- Gives a toy car its grip on hard floors and thin rugs.
- Datum: the rim's outer face, on the wheel's axis; depths run inboard.
- Rim: Ø27, 4 mm deep, with a flange of Ø29 that starts 2.6 mm deep with a square step and then slopes down to Ø26.4 at 4 mm. A boss of Ø4.6 runs on to 10 mm. The rim has open windows, through which the tyre will be seen.
- The axle must be 19.5 mm above the floor.
- The car's side wall stands 18.5 mm deep, and its deck comes to 20.5 mm from the axis.
- Forces: about 0.4 N of weight, and up to 0.5 N of drive.
- A child snaps the rim in by hand; no glue. It must not slip off inboard or outboard.
- 80,000 a year, from a mould without slides.

Grip and a snap fit both call for a soft material. TPE can be injection-moulded, and it stretches enough for the inner groove to strip off the tool, so no slide is needed.

The bore is 0.3 mm smaller in radius than rim and flange, a stretch of about 2%, which holds the tyre tight. The groove's outer wall catches the flange's square step, so the tyre can't slide inboard. A 1.4 mm web behind the rim stops it the other way and shows black through the windows. Its 6 mm hole lets the boss pass.

The outside is 39 mm across, for the 19.5 mm axle height, and 16 mm wide, which leaves 2.5 mm to the side wall. The back is open and the tread thins to about 2 mm there, to save material and let it give.

Twenty grooves, 2.8 mm wide, form lugs on the outer shoulder. The inner part of the tread stays plain.

The part in build123d (millimetres):

```python
"""Tyre."""

from build123d import *

TYRE_R, TYRE_W = 19.5, 16
RIM_R = 13.5
RIM_W = 4
FLANGE_R = 14.5
FLANGE_T = 1.4
FLANGE_Z = FLANGE_T - RIM_W
TYRE_STRETCH = 0.3  # the tyre is stretched over the rim and its flange
TYRE_BORE_R, TYRE_SEAT_R = RIM_R - TYRE_STRETCH, FLANGE_R - TYRE_STRETCH
TYRE_OUTSIDE = [(TYRE_BORE_R, -0.4), (14.2, -0.4), (14.4, 0), (15.2, 0), (15.6, -0.5), (18.7, -0.6), (TYRE_R, -1.5)]
TYRE_WEB, TYRE_WEB_HOLE_R = 1.4, 3  # the rim stops on this web, which shows black between its spokes
TYRE_INSIDE = [(17.6, -TYRE_W), (17.4, -9.8), (15.9, -6.1), (15.2, -RIM_W - TYRE_WEB)]
TYRE_SHOULDER_R = 1.2
LUGS, GROOVE_W = 20, 2.8
GROOVE = [(15.8, 0), (15.8, -1.6), (16.6, -2.4), (17.2, -4.2), (18.8, -8.8), (TYRE_R + 1, -9), (TYRE_R + 1, 0)]


def outline(points):
    """A polygon through the points, where they lie and in either sense."""
    area = sum(a[0] * b[1] - b[0] * a[1] for a, b in zip(points, points[1:] + points[:1]))
    return Face(Wire.make_polygon(points if area > 0 else points[::-1]))


with BuildPart() as tyre:
    with BuildSketch(Plane.XZ) as section:
        add(outline([*TYRE_OUTSIDE, (TYRE_R, -TYRE_W), *TYRE_INSIDE,
                     (TYRE_WEB_HOLE_R, -RIM_W - TYRE_WEB), (TYRE_WEB_HOLE_R, -RIM_W),
                     (TYRE_SEAT_R, -RIM_W), (TYRE_SEAT_R, FLANGE_Z), (TYRE_BORE_R, FLANGE_Z)]))
        fillet(section.vertices().group_by(Axis.Y)[0].sort_by(Axis.X)[-1], TYRE_SHOULDER_R)
    revolve(axis=Axis.Z)
    with BuildSketch(*[Plane.XZ.rotated((0, 0, k * 360 / LUGS)) for k in range(LUGS)]):  # grooves leave lugs on the outer shoulder
        add(outline(GROOVE))
    extrude(amount=GROOVE_W / 2, both=True, mode=Mode.SUBTRACT)

result = tyre.part
```
